Each drive wheel of a robot vacuum cleaner hangs on a swinging gearbox. Design its case; the same part must serve left and right. 120,000 a year, in dust and hair.

Datum: wheel axis = z, motor's face at z 0, wheel on the + side, shafts in line along x, mm.

- Axle Ø5 in a bush 5 x 9 x 5 at z −4 to 1. The wheel starts at z 3, carries 15 N at z 12 and gives up to 0.3 N m.
- Three gears on Ø2 x 16 steel pins at x 13.5, 25.5, 37.5, with top faces at z −12, −8, −4. The output gear is 21.7 across.
- Motor Ø24.4 at x 49.5: boss Ø6.4 x 2, two M2.5 holes 17 apart along y.
- Pivot pin Ø3 at x 65.
- A flat cover closes it at z −23. It carries the axle's second bush, at z −27 to −22, and the far ends of the gear pins.
- A Ø11 spring presses with 21 N on the upper edge at x 30, z −19.5. The lower edge there stops the drop.

Keep within 20 either side of the shafts' line.

Nothing spins in the plastic itself: the axle has a bronze bush and the gears run on steel pins. For wear, ABS would be enough. But the bush's press stretches its seat by 0.08 in 8.92, or 0.9%, for good, and ABS so strained tends to crack in the bush's oil and the gears' grease. Before the case is made, its material must change to acetal (POM), with the mould cut for a shrinkage of about 2%. It is moulded as a deep cup whose core forms the gear room and the bush's seat from one side. That keeps the shafts' distances in one piece of steel.

The outline is a slot of radius 13.8, with 1.8 mm side walls and a 2 mm end wall. Stepped bosses set each gear's level. The pins sit in blind holes with a light press. The bush goes in from inside against a shoulder, and its collar runs out to z 2.4, close to the wheel, which narrows the way in for hair.

At x 30 a small peg stands on both long edges. The upper one centres the spring and the lower one meets the drop stop, so the same moulding fits left and right. The pivot's boss runs the full depth of 23 mm. Four screws hold the cover.

CAD program (build123d, mm):

```python
"""Wheel gear case."""

import math
from itertools import accumulate
from build123d import *

SIDES = (1, -1)  # of the shafts' line
WALL = 2.4  # shells and chassis
PLATE = 2  # lids, covers and gear cases
THIN = 1.8  # skirts and small walls
RIB_DRAFT = 0.6  # degrees, ribs and bosses
CORNER, SMALL_CORNER, ROOT = WALL / 2, THIN / 2, 0.5  # radii of the end wall's outer rim, of its inner rim, and at the foot of ribs and bosses
SMALL_BOSS = 5.2
SMALL_PILOT = 1.8
PRESS, LAND = 0.08, 3  # interference of bushes, shafts and plugs in plastic, and the length that grips
PIN_PRESS = 0.02  # gear pins: a light press, and blind holes shut them in
MOTOR_CLEAR = 2.8
MODULE = 0.6
WHEEL_TRAIN = ((35, 10), (30, 10), (30, 10), (30, 10))  # 94.5 : 1
FACE = 3.5
PINION_FACE = 6
LEVEL = 4
END_PLAY = 0.2
CASE_ROOM = 1.5
CASE_WALL = 1.8
GEAR_PIN = 2
GEAR_PIN_L = 16
GEAR_BOSS = 4.4
CASE_R = 13.8
WHEEL_CASE_SCREWS = [(19.5, 12), (19.5, -12), (43.5, 12), (43.5, -12)]
MOTOR_370 = (24.4, 30.8, 6.4, 2, 17, 2.03, 9)  # 2 mm shaft, over its knurl
WHEEL_GAP = 3
ARM_L = 65
PIVOT = 3
PIVOT_LUG = 7
BUSH, BUSH_OD, BUSH_L, BUSH_BOSS = 5, 9, 5, 12.4
SPRING_Y = 30


def sin(angle):
    return math.sin(math.radians(angle))


def tan(angle):
    return math.tan(math.radians(angle))


def shafts(train):
    """Places of a gearbox's shafts along its line, from the output to the motor."""
    return [0, *accumulate(MODULE * (wheel + pinion) / 2 for wheel, pinion in train)]


def case_depth(train):
    return LEVEL * (len(train) - 1) + FACE + PINION_FACE + CASE_ROOM


def gear_seats(train):
    """Place and level of each cluster gear, from the motor on."""
    return [(x, -LEVEL * (k + 1)) for k, x in enumerate(shafts(train)[-2:0:-1])]


def pin_seats(train, length):
    """Place and upper end of each gear pin: the first ends 1.2 short of the motor's face, the last 1.2 short of the cover's outer face."""
    seats = gear_seats(train)
    step = (case_depth(train) + PLATE - 2.4 - length) / max(len(seats) - 1, 1)
    return [(x, -1.2 - k * step) for k, (x, _) in enumerate(seats)]


def rect(x0, x1, y0, y1, r=0, grow=0):
    with BuildSketch() as outline:
        with Locations(((x0 + x1) / 2, (y0 + y1) / 2)):
            Rectangle(abs(x1 - x0) + 2 * grow, abs(y1 - y0) + 2 * grow)
        if r:
            fillet(outline.vertices(), r + grow)
    return outline.sketch


def slot(x0, x1, r):
    with BuildSketch() as outline:
        with Locations(((x0 + x1) / 2, 0)):
            SlotCenterToCenter(x1 - x0, 2 * r)
    return outline.sketch


def pad(outline, z0, z1, draft=RIB_DRAFT):
    """The outline drawn from z0 to z1; it narrows on the way."""
    with BuildPart() as feature:
        extrude([f if f.normal_at().Z > 0 else -f for f in outline.faces()], abs(z1 - z0), dir=(0, 0, 1), taper=draft)
    return (feature.part if z1 > z0 else feature.part.mirror(Plane.XY)).moved(Pos(0, 0, z0))


def block(x0, x1, y0, y1, z0, z1, r=0, draft=RIB_DRAFT, grow=0):
    return pad(rect(x0, x1, y0, y1, r, grow), z0, z1, draft)


def post(x, y, d, z0, z1, draft=RIB_DRAFT):
    """A round boss or cored hole, d across at z0."""
    return Solid.make_cone(d / 2, d / 2 - abs(z1 - z0) * tan(draft), abs(z1 - z0), Plane((x, y, z0), z_dir=(0, 0, z1 - z0)))


def bore(x, y, d, z0, z1):
    return Solid.make_cylinder(d / 2, abs(z1 - z0), Plane((x, y, min(z0, z1))))


def seat(x, y, d, mouth, floor, land=LAND):
    """A cored hole that is d across over its last stretch, and opens toward its mouth."""
    step = floor + math.copysign(land, mouth - floor)
    with BuildPart() as hole:
        add([bore(x, y, d, step, floor), post(x, y, d + 2 * abs(mouth - step) * tan(RIB_DRAFT), mouth, step)])
    return hole.part


def corners(part, inside=True):
    """The sharp inside corners of a part, or its sharp outside edges."""
    beside, sharp = {}, ShapeList()
    for face in part.faces():
        for edge in face.edges():
            beside.setdefault(edge, []).append(face.normal_at(edge @ 0.5))
    for edge, (first, *others) in beside.items():
        turn = others[0].dot(first.cross(edge % 0.5)) if others else 0
        if (turn if inside else -turn) > sin(20):
            sharp.append(edge)
    return sharp


def level(edges, z):
    """Those of the edges that lie at the height z."""
    return ShapeList(edge for edge in edges if all(abs((edge @ t).Z - z) < 0.001 for t in (0, 0.5, 1)))


def rounded(feature, z, r):
    """The feature with the rim of its end at z rounded."""
    with BuildPart() as blunt:
        add(feature)
        fillet(level(blunt.edges(), z), r)
    return blunt.part


def blended(part, features, r=ROOT):
    """The part with the features on it, and a fillet in each corner that they make."""
    before = [edge.center() for edge in corners(part)]
    with BuildPart() as whole:
        add([part, *features])
        fillet([edge for edge in corners(whole.part) if edge.center() not in before], r)
    return whole.part


def gear_room(train, r, screws):
    depth = case_depth(train)
    with BuildPart() as room:
        add(pad(slot(0, shafts(train)[-1], r - CASE_WALL), -depth, -PLATE))
        add([post(x, y, SMALL_BOSS + 0.2, -PLATE, -depth) for x, y in screws], mode=Mode.SUBTRACT)
        fillet(level(room.edges(), -PLATE), SMALL_CORNER)
    return room.part


def gear_case(train, r, motor, screws, pins):
    """The cup of a gearbox. The motor seats on z = 0, the gears lie below, the output shaft is the z axis."""
    length, depth, (_, _, boss, _, pitch, _, _) = shafts(train)[-1], case_depth(train), motor
    with BuildPart() as walls:
        add(rounded(pad(slot(0, length, r), -depth, 0), 0, CORNER))
        add([post(x, y, SMALL_BOSS + 0.1, -depth, 0) for x, y in screws])
        add(gear_room(train, r, screws), mode=Mode.SUBTRACT)
    with BuildPart() as case:
        add(blended(walls.part, [post(x, 0, GEAR_BOSS + 0.1, -PLATE, z + END_PLAY) for x, z in gear_seats(train)]))
        holes = [bore(x, 0, GEAR_PIN - PIN_PRESS, z, -depth) for x, z in pin_seats(train, pins)] + [bore(length, 0, boss + 0.1, 0, -PLATE)]
        holes += [bore(length, s * pitch / 2, MOTOR_CLEAR, 0, -PLATE) for s in SIDES]
        holes += [post(x, y, SMALL_PILOT, -depth, 7 - depth) for x, y in screws] + [post(x, y, 2.4, 0, 8.5 - depth) for x, y in screws]
        add(holes, mode=Mode.SUBTRACT)
    return case.part


depth, mouth = case_depth(WHEEL_TRAIN), 1 - BUSH_L
with BuildPart() as case:
    add(blended(gear_case(WHEEL_TRAIN, CASE_R, MOTOR_370, WHEEL_CASE_SCREWS, GEAR_PIN_L), [bore(0, 0, BUSH_BOSS, mouth, WHEEL_GAP - 0.6)]))
    add(post(ARM_L, 0, PIVOT_LUG, -depth, 0))
    add([block(SPRING_Y - 2, SPRING_Y + 2, s * (CASE_R - 1), s * (CASE_R + 3), -depth, 7 - depth) for s in SIDES])  # spring peg above, stop below
    add([seat(0, 0, BUSH_OD - PRESS, mouth, mouth + BUSH_L), bore(0, 0, BUSH + 1, 0, WHEEL_GAP), seat(ARM_L, 0, PIVOT + 0.15, -depth, 0)], mode=Mode.SUBTRACT)

result = case.part
```
